- The rear member of a tracked mower's chassis: it ties the two track units together and carries the rear of the body.
- Its axis lies 188 mm above the ground. At each end it meets a flat flange whose inner face is square to the axis, 718 mm from the centreline.
- It passes through two 5 mm side walls, 500 to 505 mm out.
- A belt idler's bracket rests on it, 40 mm above its axis.
- Loads at either track's middle, 800 mm out: 5.2 kN upward from a shock, and 3.7 kN fore or aft at ground level from the drive.
- At least 130 mm of free ground beneath; mud, stones and wet grass.
- Yearly need: 100.

This member is bent up and down by shocks, fore and aft by the drive, and twisted as well, because the track pulls 188 mm below its axis. A square hollow section suits all three. The bracket's height sets its top 40 mm above the axis, so I choose 80 × 80 × 4 mm in S235.

At the side wall, with a section modulus of about 28 cm³:
- shock: 5.2 kN × 295 mm gives 55 MPa;
- drive: 3.7 kN × 295 mm gives 40 MPa;
- twist: 3.7 kN × 188 mm gives about 15 MPa in shear.

The two bending stresses add at a corner to 95 MPa, well under yield.

The tube is sawn square to 1,436 mm and needs no other work. It runs through both side walls in one piece, so no weld there has to carry the full moment. Its underside is 148 mm above the ground.

The part in OpenSCAD (millimetres):

```openscad
// Rear cross tube, lying along y. The origin is on its axis at the machine's centreline, 188 mm above the ground.

$fn = 96;

TRACK_Y = 800;
FRAME_V = 60;
INNER_T = 12;
AXLE_TUBE_W = 80;
AXLE_TUBE_WALL = 4;
FLANGE_T = 10;
INNER_V = -FRAME_V - INNER_T;
AXLE_TUBE_HALF = TRACK_Y + INNER_V - FLANGE_T;
width = AXLE_TUBE_W;
high = AXLE_TUBE_W;
wall = AXLE_TUBE_WALL;
half = AXLE_TUBE_HALF;

module rounded_rectangle(w, h, r) {
    offset(r = r)
        square([w - 2 * r, h - 2 * r], center = true);
}

module tube() {
    rotate([90, 0, 0])
        linear_extrude(height = 2 * half, center = true)
            difference() {
                rounded_rectangle(width, high, 2 * wall);
                rounded_rectangle(width - 2 * wall, high - 2 * wall, wall);
            }
}

tube();
```
